- Job: pass the motion of a 550 mm crank at a robot's shoulder to the forearm's tail. The two pivots are 1,220 mm apart.
- Each pivot has two taper roller bearings 30210 (50 x 90 x 21.75). Their cones' backs lie 26 mm either side of the rod's mid-plane. Seals 65 x 90 x 10 keep dust out.
- At the crank end, the crank's face lies 41 mm from the mid-plane. A cover with three M4 screws on a 102 mm circle closes the other side.
- At the tail end, the rod turns in a fork 82 mm wide.
- A shoulder hub of 190 mm radius, centred on the crank's axis, lies in the rod's plane. The angle between crank and rod line closes to 28°.
- Load along the line of pivots: 13 kN with the load held still, 62 kN at the drive's peak.
- 300 a year, in corrosive dust.

At 28° the line of pivots passes 550 x sin 28° = 258 mm from the shoulder axis. A straight bar 125 mm deep would clear the hub by only 6 mm, so the shank is bowed away from it and clears by about 145 mm.

The bow puts the shank's middle some 138 mm off the line of force. A section of 36 x 125 mm then sees about 23 MPa with the load held still and 110 MPa at the drive's peak, which A356 in the T6 state bears.

Sand casting gives the bow and both eyes in one piece. The mould parts in the mid-plane, with 2° draft to each side and 4 mm of stock on the eye faces. Cores open the eyes.

The eyes are 76 mm wide, which leaves 3 mm each side in the fork, and 128 mm across. Bearing seats are bored 33.75 mm deep from both faces. The 8.5 mm land left between them locates both cups.

The model, in CadQuery:

```python
"""Push rod."""

from math import atan2, cos, degrees, radians, sin, tan
import cadquery as cq

LOWER_LENGTH = 1220
DRAFT, BLEND, LEAD_IN = 2, 6, 0.8
EDGE_BREAK = 0.5  # on cut edges that a hand meets
CUP_GRIP = 0.05
CUP_D, CUP_T = 90, 21.75  # 30210
CAP_CIRCLE = 102
PUSH_Y = 38
PUSH_SIDE = 18
PUSH_CONE = 26
PUSH_EYE_R = 64
THREAD, PITCH, THREAD_DEPTH = 4, 0.7, 10


def polar(radius, angle, about=(0, 0)):
    return about[0] + radius * cos(radians(angle)), about[1] + radius * sin(radians(angle))


def filleted(points):
    """The arcs (start, middle, end) that round the corners (u, v, radius) of an anticlockwise polygon."""
    arcs = []
    for before, (u, v, radius), after in zip(points[-1:] + points[:-1], points, points[1:] + points[:1]):
        come, go = degrees(atan2(v - before[1], u - before[0])), degrees(atan2(after[1] - v, after[0] - u))
        turn = (go - come + 180) % 360 - 180
        signed = radius if turn > 0 else -radius
        centre = polar(signed / cos(radians(turn / 2)), come + turn / 2 + 90, (u, v))
        arcs.append([polar(signed, come - 90 + turn * f, centre) for f in (0, 0.5, 1)])
    return arcs


def turned(profile, plane="XY", origin=(0, 0, 0)):
    """A body of revolution about the plane's upright axis through (radius, height) points."""
    return cq.Workplane(plane, origin=origin).polyline(profile).close().revolve(360, (0, 0, 0), (0, 1, 0))


LOWER_END = (LOWER_LENGTH, 0)
PUSH_EYES = [(0, 0), LOWER_END]
PUSH_OUTLINE = [(28, -48, 12), (280, 82, 250), (900, 70, 600), (1205, -48, 12), (1240, 50, 12), (940, 192, 600), (250, 210, 220), (-32, 42, 12)]

# Bowed backward, so that it passes the shoulder hub at full reach.
arcs = filleted(PUSH_OUTLINE)
outline = cq.Workplane("XZ").moveTo(*arcs[0][0]).threePointArc(*arcs[0][1:])
for start, middle, end in arcs[1:]:
    outline = outline.lineTo(*start).threePointArc(middle, end)

# A cast plate, parted in its middle
rod = (
    outline.close()
    .extrude(PUSH_SIDE, taper=DRAFT)
    .faces("<Y").edges().fillet(8)
    .mirror("XZ", union=True)
)

# Eye bosses, with draft both ways from the parting and broken rims
slope = tan(radians(DRAFT))
rim = PUSH_EYE_R - PUSH_Y * slope - EDGE_BREAK
drop = EDGE_BREAK / (1 - slope)
eye = [
    (0, -PUSH_Y),
    (rim, -PUSH_Y),
    (rim + drop, drop - PUSH_Y),
    (PUSH_EYE_R, 0),
    (rim + drop, PUSH_Y - drop),
    (rim, PUSH_Y),
    (0, PUSH_Y),
]
for (x, z), inward in zip(PUSH_EYES, (30, -30)):
    rod = rod.union(turned(eye, origin=(x, 0, z)))
    joint = cq.selectors.BoxSelector(
        (x + inward - 40, -PUSH_SIDE - 1, z - 70),
        (x + inward + 40, PUSH_SIDE + 1, z + 70),
        boundingbox=True,
    )
    rod = rod.edges(joint).fillet(BLEND)

# Cup seats from both sides, with the shoulders between them
seat = (CUP_D - CUP_GRIP) / 2
shoulder = PUSH_CONE - CUP_T
bore = [
    (0, -PUSH_Y),
    (seat + LEAD_IN, -PUSH_Y),
    (seat, LEAD_IN - PUSH_Y),
    (seat, -shoulder),
    (CUP_D / 2 - 5, -shoulder),
    (CUP_D / 2 - 5, shoulder),
    (seat, shoulder),
    (seat, PUSH_Y - LEAD_IN),
    (seat + LEAD_IN, PUSH_Y),
    (0, PUSH_Y),
]
for x, z in PUSH_EYES:
    rod = rod.cut(turned(bore, origin=(x, 0, z)))

# Cap threads
drill = round(THREAD - PITCH + 0.01, 1)
deep = THREAD_DEPTH + 3 * PITCH
tap = turned(
    [
        (0, 0),
        (THREAD / 2, 0),
        (THREAD / 2, -THREAD_DEPTH),
        (drill / 2, -THREAD_DEPTH),
        (drill / 2, -deep),
        (0, -deep - drill / 2 * tan(radians(20))),
    ],
    "XZ",
).val()
cap_threads = (
    cq.Workplane("XZ", origin=(0, -PUSH_Y, 0))
    .polarArray(CAP_CIRCLE / 2, 0, 360, 3)
    .eachpoint(lambda place: tap.moved(place), True)
)

result = rod.cut(cap_threads)
```
